- Spaces the two side panels of a wall rack at the wall, and bonds them electrically. Used at the bottom and, inverted, at the top.
- Datum (mm): x from mid-length, y out from the wall, z up from the inner faces of the panels' bottom lips.
- Each panel has a 2 mm wall flange ending at x = ±186. Outward from there, its 2 mm lip lies under z = 0; the bend between them ends at y = 3.
- An M3 × 8 countersunk screw, class 4.8, comes up through each lip at x = ±192, y = 10.
- At the same x, a keyway pierces the wall flange: 5.5 wide as punched, about 4.9 after folding, open up to z = 2.9.
- Free room: 50 off the wall.
- Before hanging, 20 N sideways on a panel at y = 350 tries to swing it about its two screws, top and bottom.
- Indoors, dry, black finish.
- 6,000 a year.

The brief puts no equipment weight on this part; it has to hold a spacing, keep a panel from swinging and conduct. An angle folded once from 2 mm DC01 does that. The upright leg is 370 mm long, leaving 1 mm to each wall flange. The flat leg runs on to 396 mm as two tabs over the lips, starting at y = 4 to clear the panels' bends.

Each tab has an extruded collar tapped M3. With 2.5 mm of thread it strips at about 3.7 kN, after the screw breaks at 2.1 kN.

A 4.2 mm tongue enters each keyway. The 20 N push makes 6.8 N m about the screws, shared by two tongues 8.9 mm from them: 383 N each, and about 190 MPa at the root, just under a yield of about 210 MPa.

A turret punch cuts the outline and forms and taps the collars, so only one brake fold follows. The black powder is masked off the threads, which carry the bond.

CAD program (FreeCAD, mm):

```python
"""Cross member. The lower member: flat leg on z = 0, upright leg against the wall at y = 0.

Out from the wall is -y here, the reverse of the brief's y.
"""

import math

import FreeCAD as App
import Part
from FreeCAD import Vector

WIDTH = 488
T = 2  # sheet of panels and cross members
R = 1  # inside radius of every bend
BEND = R + T  # from a bend's outer corner to the flat
REAR = 58  # wall flange
CROSS_H, CROSS_D = 28.5, 16
CROSS_GAP = 1  # from the upright leg to each wall flange
CROSS_R, TAB_R = 5, 2
COLLAR_H = 0.5  # extruded and tapped: five threads with the sheet
TONGUE_W, TONGUE_R = 4.2, 0.5  # keys into the wall flange, so that the panel can't swing about its screws
TONGUE_PLAY = 0.25  # a side, before the powder
SCREW_EDGE = 6  # from the end of the lip, and from the end of the cross member
SCREW_Y = -10
SCREW_M = 3
SCREW_X = REAR - SCREW_EDGE
UPRIGHT_L = WIDTH - 2 * (REAR + CROSS_GAP)
SCREW_SPAN = WIDTH - 2 * SCREW_X
CROSS_L = SCREW_SPAN + 2 * SCREW_EDGE
TAB_W = 2 * (CROSS_D + SCREW_Y)


def angle_section(leg_y, leg_z):
    """Section through one bend, with its outer corner at the origin."""
    inner = BEND - R * math.sqrt(0.5)
    outer = BEND - BEND * math.sqrt(0.5)
    flat = Part.makePolygon([Vector(0, -BEND, 0), Vector(0, -leg_y, 0), Vector(0, -leg_y, T), Vector(0, -BEND, T)])
    inside = Part.Arc(Vector(0, -BEND, T), Vector(0, -inner, inner), Vector(0, -T, BEND)).toShape()
    upright = Part.makePolygon([Vector(0, -T, BEND), Vector(0, -T, leg_z), Vector(0, 0, leg_z), Vector(0, 0, BEND)])
    outside = Part.Arc(Vector(0, 0, BEND), Vector(0, -outer, outer), Vector(0, -BEND, 0)).toShape()
    return Part.Face(Part.Wire(flat.Edges + [inside] + upright.Edges + [outside]))


def rounded_plate(length, width, radius, corner):
    """Plate of the sheet's thickness, with its upright edges rounded."""
    plate = Part.makeBox(length, width, T, corner)
    return plate.makeFillet(radius, [e for e in plate.Edges if e.BoundBox.ZLength > T / 2])


member = angle_section(CROSS_D, CROSS_H).extrude(Vector(UPRIGHT_L, 0, 0))
member.translate(Vector(-UPRIGHT_L / 2, 0, 0))
top_corners = [e for e in member.Edges if e.CenterOfMass.z > CROSS_H - 0.01 and e.Length < BEND]
member = member.makeFillet(CROSS_R, top_corners)

# The flat leg runs on as two tabs, clear of the panels' bends, each with a tongue toward the wall
screws = [Vector(-SCREW_SPAN / 2, SCREW_Y, 0), Vector(SCREW_SPAN / 2, SCREW_Y, 0)]
tabs = rounded_plate(CROSS_L, TAB_W, TAB_R, Vector(-CROSS_L / 2, SCREW_Y - TAB_W / 2, 0))
tongues = [
    rounded_plate(TONGUE_W, -SCREW_Y - TONGUE_PLAY, TONGUE_R, screw - Vector(TONGUE_W / 2, 0, 0))
    for screw in screws
]

# Extruded collars, tapped M3
collars = [Part.makeCylinder((SCREW_M + T) / 2, T + COLLAR_H, screw) for screw in screws]
holes = [Part.makeCylinder(SCREW_M / 2, 2 * CROSS_H, screw - Vector(0, 0, CROSS_H)) for screw in screws]
member = member.multiFuse([tabs] + tongues + collars).cut(holes).removeSplitter()

result = member
Part.show(result)
```
